A guard under an indoor robot's base plate keeps shoes and cables away from one sprung drive wheel. Datum: x outward from the robot's mid-plane, y forward from the axle, z up from the floor.

- Base plate underside at z = 94, with M5 threads at x = 62 and 138, y = −99 and 125
- Axle at y = 0, z = 70; it rises 15 mm, drops 12 mm and shifts up to 3 mm fore and aft
- On the axle: brake, 76 diameter, x = 94 to 111; tyre, 140 diameter, x = 118 to 158; hub flange, 122 diameter, to x = 161; hub boss, tapering from 48 diameter to 36 at x = 167
- Clamp screws beside the brake come down to z = 37
- The arm that carries the axle, x = 69 to 94, runs forward and up through the base plate's opening, which lies within x = 52 to 169 and y = −76 to 107 and is to be covered from below
- Battery tray ends at x = 44; side cover starts at x = 178.5, and its foot fills x above 156 from y = 119 to 155
- Castors swing beyond y = ±140
- At least 25 mm above the floor
- Carries only knocks; 200 a year

The guard must surround the wheel yet let tyre and brake reach through its floor. One 2 mm DC01 sheet, laser-cut, folded and powder-coated, does this without a forming tool.

The box spans x = 46 to 176 and y = −86 to 112. Its floor lies at z = 32 to 34, which leaves 3 mm under the lowered clamp screws. The opening is 76 × 144 mm. At full drop the tyre's half chord at the floor is 66 mm and it has moved forward 2.5 mm, so 3 to 4 mm remain; the brake has 4 mm beside it and the hub flange 5 mm.

Flanges 22 mm deep at front and rear bear on the base plate and take four M5 screws in 5.5 mm holes. They end at x = 150, clear of the side cover's foot. The side walls stop 0.5 mm short of the plate, so only the flanges seat. They also run past the end walls' edges and close the corners.

The part in CadQuery (millimetres):

```python
"""Right wheel box."""

import cadquery as cq

SEAM, GAP = 0.5, 0.2  # short of the base plate and past the bends, between walls at the corners
CLEAR = {3: 3.4, 4: 4.5, 5: 5.5, 6: 6.6, 8: 9}  # ISO 273, medium
PLATE_Z = 94
BOX_IN, BOX_OUT, BOX_REAR, BOX_FRONT, BOX_Z, BOX_T, BOX_FLANGE, BOX_FLANGE_OUT = 46, 176, -86, 112, 32, 2, 22, 150
BOX_SCREWS = [(x, y) for x in (62, 138) for y in (BOX_REAR - 13, BOX_FRONT + 13)]
WELL_X0, WELL_X1, WELL_Y = 90, 166, 72  # the opening for tyre and brake in the box's floor


def span(x0, x1, y0, y1, z0, z1):
    """A block between its faces."""
    return cq.Workplane(origin=((x0 + x1) / 2, (y0 + y1) / 2, (z0 + z1) / 2)).box(abs(x1 - x0), abs(y1 - y0), abs(z1 - z0))


def folded(outer, inner, bends, t):
    """A sheet with square bends: what is left between two blocks, rounded at the bends."""
    return span(*outer).edges(bends).fillet(2 * t).cut(span(*inner).edges(bends).fillet(t))


def make_right_wheel_box():
    """z = 0 under its floor."""
    flange, corner = PLATE_Z - BOX_Z - BOX_T, 2 * BOX_T + SEAM
    wall = PLATE_Z - BOX_Z - SEAM

    # floor and side walls
    y0, y1 = BOX_REAR + corner, BOX_FRONT - corner
    box = folded((BOX_IN, BOX_OUT, y0, y1, 0, wall),
                 (BOX_IN + BOX_T, BOX_OUT - BOX_T, y0, y1, BOX_T, wall), "|Y and <Z", BOX_T)

    # floor and end walls
    x0, x1 = BOX_IN + corner, BOX_OUT - corner
    box = box.union(folded((x0, x1, BOX_REAR, BOX_FRONT, 0, flange / 2),
                           (x0, x1, BOX_REAR + BOX_T, BOX_FRONT - BOX_T, BOX_T, flange / 2), "|X and <Z", BOX_T))

    for y, way, bend in ((BOX_REAR, 1, "|X and >Z and >Y"), (BOX_FRONT, -1, "|X and >Z and <Y")):
        # flange under the base plate
        edge = y - way * BOX_FLANGE
        box = box.union(folded((x0, BOX_FLANGE_OUT, edge, y + way * BOX_T, flange / 2, flange + BOX_T),
                               (x0, BOX_FLANGE_OUT, edge, y, flange / 2, flange), bend, BOX_T))
        # the side walls run on over the end walls' edges and close the corners
        for x in (BOX_IN, BOX_OUT - BOX_T):
            box = box.union(span(x, x + BOX_T, y, y + way * corner, corner, wall))
        box = box.union(span(BOX_IN + BOX_T + GAP, BOX_OUT - BOX_T - GAP, y, y + way * BOX_T, corner, flange - BOX_T - SEAM))
        box = box.union(span(BOX_FLANGE_OUT + BOX_T, BOX_OUT - BOX_T - GAP, y, y + way * BOX_T, corner, wall))

    well = span(WELL_X0, WELL_X1, -WELL_Y, WELL_Y, 0, BOX_T).edges("|Z").fillet(6)
    screws = cq.Workplane().pushPoints(BOX_SCREWS).circle(CLEAR[5] / 2).extrude(PLATE_Z)
    return box.cut(well).cut(screws)


result = make_right_wheel_box()
```
